The main fin block of a server's processor sink, to be soldered onto a nickel-plated copper base.

- Datum: centre of the base's top face. Air flows along X. The base is 92 x 92 mm.
- Across the air, the block may fill Y -25 to 35.5, between an air guide and the heads of the sink's screws.
- In one of its two places, a roof lies 23.2 mm above the base.
- The block takes 84 W of the processor's 95 W; a smaller block beside it takes the rest.
- About 3.7 l/s of air passes through it. The base should stay within 15 K of the air between the fins.
- It is handled loose before soldering, so it must hold together.
- Two per server: 60,000 a year.

So much surface in 23 mm of height calls for thin sheet, not an extrusion. I stamp fins from 0.3 mm 1050 aluminium, fold their edges and lock them into a stack, then nickel-plate it so that it takes solder.

There are 39 fins of 90 x 22.5 mm at 1.5 mm pitch. The stack is 58.5 mm wide, and 0.7 mm stays free under the roof. The folded lower edges join into a closed foot, which gives the solder its area. On top, three locks 6 mm wide keep the pitch and hold the stack together until it is soldered.

The fins offer 39 x 2 x 90 x 22.5 mm2 = 0.158 m2. In gaps of 1.2 mm I assume 85 W/m2K, so 84 W needs about 6 K, or 9 K once the fall in temperature up the thin fins is counted.

The model, in FreeCAD:

```python
"""Long fins."""

import FreeCAD as App
import Part
from FreeCAD import Vector

FIN_T = 0.3
FIN_PITCH = 1.5
FIN_H = 22.5
LONG_FINS = (90, 39)
FIN_LOCKS, FIN_LOCK_W = (-30, 0, 30), 6


def make_fins(length, count):
    """A zipper stack along Z: one flange to solder to the base, three locks on top.

    Here Y is up from the base's top face. Z runs across the air, from the brief's Y 34.5 toward its -Y.
    """
    stack = count * FIN_PITCH
    fins = [
        Part.makeBox(length, FIN_H, FIN_T, Vector(-length / 2, 0, k * FIN_PITCH))
        for k in range(count)
    ]
    flange = Part.makeBox(length, FIN_T, stack, Vector(-length / 2, 0, 0))
    locks = [
        Part.makeBox(FIN_LOCK_W, FIN_T, stack, Vector(x - FIN_LOCK_W / 2, FIN_H - FIN_T, 0))
        for x in FIN_LOCKS
    ]
    return flange.multiFuse(fins + locks).removeSplitter()


result = make_fins(*LONG_FINS)
Part.show(result)
```
